The screw that holds a kettle's handle sits at the bottom of a round well in the back of the grip. This part closes the well, so that washing-up water and dirt stay out, and it must come out again for repair. The well is 10 mm across and about 9 mm deep down to a step, where it narrows from 9.9 to 8.9 mm; the screw's head lies more than 5 mm below the step. The well's wall is hard, brittle plastic and gets warm. Nothing loads the part except the push that seats it and the pull that takes it out. The yearly need is 100,000.

A rigid cap would need a close fit and could crack a brittle well, so I use silicone, which also takes the warmth. It is compression moulded.

The plug is 5 mm long and is pushed in until it stands on the step, with its face about 4 mm below the surface, out of the hand's way. A thumb is too broad to follow it there, so a blunt 8 mm rod pushes it home. The face has nothing to grip: for repair, a sharp hook through it pulls the plug out, and a new one goes in. Most of it slides freely. Only a ring near the inner end, 10.6 mm across, is tight, by nearly 0.7 mm where it sits, and that ring seals and holds.

The plug is hollow from the inside, with a 2 mm face. Silicone does not compress, so the ring needs that room to give way inward. The inner end tapers to 9.6 mm as a lead-in. The mould parts at the ring, the widest place, so both halves come free.

The model, in FreeCAD:

```python
"""Screw plug."""

import FreeCAD as App
import Part
from FreeCAD import Vector

WELL_D = 10
PLUG_L = 5

d = WELL_D

r = d / 2

# (radius, height) corners
outline = [
    (0, 0),
    (r - 0.05, 0),
    (r, 2.2),
    (r + 0.3, 3),
    (r + 0.3, PLUG_L - 1.4),
    (r - 0.2, PLUG_L),
    (r - 1.8, PLUG_L),
    (r - 2, 2),
    (0, 2),
]

points = [Vector(x, 0, z) for x, z in outline]
profile = Part.Face(Part.makePolygon(points + [points[0]]))

result = profile.revolve(Vector(0, 0, 0), Vector(0, 0, 1), 360)

Part.show(result)
```
